Middle body of a 60 mm servomotor. It holds the stator, takes its heat away and joins the two end pieces, which stand 58.5 mm apart. Datum: front end and shaft axis.
- Stator stack: steel, 55.09 mm across, 39 mm long, starting at 13 mm; 3.81 N m peak; about 60 W. It is potted afterwards. Two notches run along its back, 15° either side of the top, 6.5 mm wide and 2.1 mm deep, for the cores and the tips of the top's screws.
- End pieces: round spigots of 53.97 mm in front (3.7 mm long) and 55.97 mm behind (3.4 mm), each with an O-ring. 2 mm dowels at (27.7, 12) enter 7 mm in front and 3.75 mm behind.
- M3 screws pass at (±16.4, ±26.4); others end at the rear face at (±26.4, ±16.4).
- M5 mounting screws with 9 mm washers, on a 70 mm circle at 45°, are driven from behind along the body.
- On top: a cable box on two M2.5 screws at x = ±8.75, 33 mm; an M3 earth screw at x = -6.2, 40.8 mm; three sleeved cores, together 4.5 x 1.9 mm, come down at x = 6.8, 39.1 mm and bend to the rear into the stack's notch.
- On top of the front end piece, 2.8 mm ahead of the datum: an M4 earth screw with a ring terminal. Its 9 mm spot face, 0.4 mm deep, runs 1.7 mm into this part.
- No wider than the 60 mm flange. 20,000 a year.

The outline is the same from end to end, so I extrude it in 6063, which conducts heat well and needs no draft. Corner reliefs, 10 mm deep, clear the M5 washers by 0.25 mm. Eight 3.5 mm ways for screws come with the section and keep 1.85 mm of wall to the outside.

All bores are cut from the rear in one chucking: 54 mm in front, 55 mm for the stack, 56 mm behind. The step at 13 mm is the stack's stop.

The stack has 0.09 mm of interference. At 180 °C the seat grows by 55 x 160 x 23.5 x 10⁻⁶ = 0.2 mm, so the cold stack drops in. Much of the grip goes when the motor is hot, so potting resin in the window also keys the stack.

That window is 5 x 6.4 mm, with a 0.3 mm chamfer to spare the cores' sleeve. The top's threads go right through the wall, so they are plugged while the resin is poured.

CAD program (CadQuery, mm):

```python
"""Housing. Its front end lies at z = 0; z points to the rear, y up.

A size that ends in _AT counts from the motor's mounting face, FLANGE_T ahead of that end.
The flange is the end piece in front, the shield the one behind, with the encoder's cover behind it.
"""

import cadquery as cq

FRAME = 60
RELIEF, RELIEF_R, EDGE_R = 10, 4.75, 3  # corner reliefs, concentric with the mounting holes, for an M5 head with a washer of 9
SCREW_NEAR, SCREW_FAR = 16.4, 26.4  # tie screws and cover screws, from the two middle planes
M3 = 3
M2_5 = 2.5
LEAD_IN = 0.4
DOWEL_L = 12
DOWEL_HOLE = 2.1
DOWEL_PLACE = (27.7, 12)
DOWEL_SEAT, DOWEL_ROOM = 5, 0.75  # the front dowel's depth in the flange, and the room beyond a dowel's free end
FLANGE_T = 7.5
EARTH_AT = 4.7
SPOT_FACE_D, SPOT_FACE_DEPTH = 9, 0.4  # for the ring terminal of the earth screw on the front end piece; it runs on into the housing
STACK_AT = 20.5
STATOR_SEAT = 55
HOUSING_AT, SHIELD_AT, COVER_AT = FLANGE_T, 66, 70.5
HOUSING_L = SHIELD_AT - HOUSING_AT
FRONT_SPIGOT_D, REAR_SPIGOT_D, SPIGOT_ROOM = 54, 56, 4
VOID_D = 3.5  # extruded ways for the screws
WINDOW_X, WINDOW_W, WINDOW_L, WINDOW_AT, WINDOW_R, WINDOW_EDGE = 6.8, 5, 6.4, 48.1, 1.6, 0.3  # under the cable box, over the lead's notch
LUG_X = -6.2
LUG_AT = 48.3
SHIELD_T = COVER_AT - SHIELD_AT
BOX_SCREW_PITCH = 17.5
BOX_SCREW_AT = 40.5
CORNERS = [(1, 1), (-1, 1), (-1, -1), (1, -1)]
TIE_PLACES = [(a * SCREW_NEAR, b * SCREW_FAR) for a, b in CORNERS]
COVER_SCREW_PLACES = [(a * SCREW_FAR, b * SCREW_NEAR) for a, b in CORNERS]
BOX_SCREW_PLACES = [(side * BOX_SCREW_PITCH / 2, BOX_SCREW_AT - HOUSING_AT) for side in (-1, 1)]
REAR_DOWEL_PROUD = (DOWEL_L - SHIELD_T) / 2  # from each face of the shield


def housing_body():
    """The housing's body: a square bar with a relief at each corner."""
    reliefs = (
        cq.Workplane("XY")
        .rarray(FRAME, FRAME, 2, 2)
        .rect(2 * RELIEF, 2 * RELIEF)
        .extrude(HOUSING_L)
        .edges("|Z")
        .fillet(RELIEF_R)
    )
    return (
        cq.Workplane("XY")
        .rect(FRAME, FRAME)
        .extrude(HOUSING_L)
        .cut(reliefs)
        .edges("|Z")
        .filter(lambda e: max(abs(e.Center().x), abs(e.Center().y)) > FRAME / 2 - 0.01)
        .fillet(EDGE_R)
    )


def housing_bore_points():
    """The housing's bore from front to rear: spigot seat, shoulder, stator seat, spigot seat."""
    front, seat, rear, shoulder, step = FRONT_SPIGOT_D / 2, STATOR_SEAT / 2, REAR_SPIGOT_D / 2, STACK_AT - HOUSING_AT, HOUSING_L - SPIGOT_ROOM
    return [(front + LEAD_IN, 0), (front, 2 * LEAD_IN), (front, shoulder), (seat, shoulder), (seat, step - 1), (rear, step), (rear, HOUSING_L - 2 * LEAD_IN), (rear + LEAD_IN, HOUSING_L)]


bore = (
    cq.Workplane("XZ")
    .polyline([(0, 0), *housing_bore_points(), (0, HOUSING_L)])
    .close()
    .revolve(360, (0, 0), (0, 1))
)
screw_ways = (
    cq.Workplane("XY")
    .pushPoints(TIE_PLACES + COVER_SCREW_PLACES)
    .circle(VOID_D / 2)
    .extrude(HOUSING_L)
)

# the window for the phase cores
window_z = WINDOW_AT - HOUSING_AT
window = (
    cq.Workplane("XZ", origin=(WINDOW_X, FRAME / 2, window_z))
    .rect(WINDOW_W, WINDOW_L)
    .extrude(RELIEF)
    .edges("|Y")
    .fillet(WINDOW_R)
)
window_rim = cq.selectors.BoxSelector(
    (WINDOW_X - WINDOW_W / 2 - 0.1, FRAME / 2 - 0.1, window_z - WINDOW_L / 2 - 0.1),
    (WINDOW_X + WINDOW_W / 2 + 0.1, FRAME / 2 + 0.1, window_z + WINDOW_L / 2 + 0.1),
)

housing = (
    housing_body()
    .cut(bore)
    .cut(screw_ways)
    .cut(window)
    .faces(">Y")
    .edges(window_rim)
    .chamfer(WINDOW_EDGE)
)

# threads for the cable box and the earth core
top = cq.Workplane("XZ", origin=(0, FRAME / 2, 0))
box_threads = top.pushPoints(BOX_SCREW_PLACES).circle(M2_5 / 2).extrude(RELIEF)
lug_thread = top.pushPoints([(LUG_X, LUG_AT - HOUSING_AT)]).circle(M3 / 2).extrude(RELIEF)
spot_face = top.pushPoints([(0, EARTH_AT - HOUSING_AT)]).circle(SPOT_FACE_D / 2).extrude(SPOT_FACE_DEPTH)

front_dowel = (
    cq.Workplane("XY", origin=(*DOWEL_PLACE, 0))
    .circle(DOWEL_HOLE / 2)
    .extrude(DOWEL_L - DOWEL_SEAT + DOWEL_ROOM)
)
rear_dowel = (
    cq.Workplane("XY", origin=(*DOWEL_PLACE, HOUSING_L))
    .circle(DOWEL_HOLE / 2)
    .extrude(-(REAR_DOWEL_PROUD + DOWEL_ROOM))
)

result = (
    housing
    .cut(box_threads)
    .cut(lug_thread)
    .cut(spot_face)
    .cut(front_dowel)
    .cut(rear_dowel)
)
```
